- Carries one propeller of a toy quadcopter and the gear wheel that drives it. 480,000 a year.
- Heights are from the wheel's lower face, along the axis.
- Gear wheel: plastic, 3 mm long, bore 1.96 mm. It must neither slip nor be pulled off.
- Two plain bronze bushes, bore 2.0 mm, at 3.2 to 5.2 mm and 31.2 to 33.2 mm.
- Propeller hub: bore 2.0 mm from 33.4 mm up to a shoulder at 38 mm. From 34.5 mm the bore has a flat 0.73 mm from the axis. A 1 mm screw crosses the axis at 35.9 mm, square to that flat.
- A fixed stop lies 0.95 mm below the datum; the shaft may sink 0.2 mm in use without touching it.
- Torque 6.8 mN m and lift 0.6 N at full throttle, up to 6,000 rpm.
- Indoor and dry outdoor use.

Lift tries to draw the shaft up through the wheel, so the foot gets a head, 3 mm across and 0.6 mm thick. The pull then doesn't rely on the press fit. The head still clears the stop by 0.15 mm when the shaft sinks. Heading from wire makes that shape quickly and with little waste at this quantity. Stainless 304 needs no plating, which would upset the fit in the bushes.

Above the head, 3 mm of the shaft is 2.0 mm thick and knurled, for 0.04 mm of press in the wheel. The rest is 1.96 mm thick and ground where it runs, which leaves 0.04 mm in the bushes.

The shaft is 38 mm long and ends on the hub's shoulder. A flat, 0.7 mm from the axis, starts at 34.2 mm and turns the propeller to the right angle, so that the 1.05 mm cross hole meets the screw. The flat also shares the torque. A 0.3 mm chamfer at the top helps the shaft into the bushes.

The model, in CadQuery:

```python
"""Rotor shaft. It is drawn from the wheel's lower face, at z = 0, upward.

WHEEL_Z, FLAT_Z and CROSS_Z are heights above the ground that the craft stands on; less WHEEL_Z, they are heights from that face.
"""

import cadquery as cq

WHEEL_Z = 60.8
SHAFT_D, SHAFT_L, SHAFT_FOOT_D, SHAFT_FOOT_L, SHAFT_HEAD_D, SHAFT_HEAD_H = 1.96, 38, 2, 3, 3, 0.6
CROSS_HOLE_D = 1.05  # for the hub screw
FLAT_Z, FLAT_AT = 95, 0.7  # the flat that clocks the propeller: where it begins, and its distance from the axis
CROSS_Z = 96.7

shaft = cq.Workplane("XY").circle(SHAFT_D / 2).extrude(SHAFT_L).faces(">Z").edges().chamfer(0.3)
foot = cq.Workplane("XY").circle(SHAFT_FOOT_D / 2).extrude(SHAFT_FOOT_L)  # knurled for the wheel and drawn plain
head = cq.Workplane("XY").circle(SHAFT_HEAD_D / 2).extrude(-SHAFT_HEAD_H)

cross_hole = (
    cq.Workplane("XZ", origin=(0, 0, CROSS_Z - WHEEL_Z))
    .circle(CROSS_HOLE_D / 2)
    .extrude(SHAFT_D, both=True)
)
flat = cq.Workplane("XY", origin=(0, -FLAT_AT - SHAFT_D, FLAT_Z - WHEEL_Z)).box(
    SHAFT_D, SHAFT_D, SHAFT_L, centered=(True, False, False)
)

result = shaft.union(foot).union(head).cut(cross_hole).cut(flat)
```
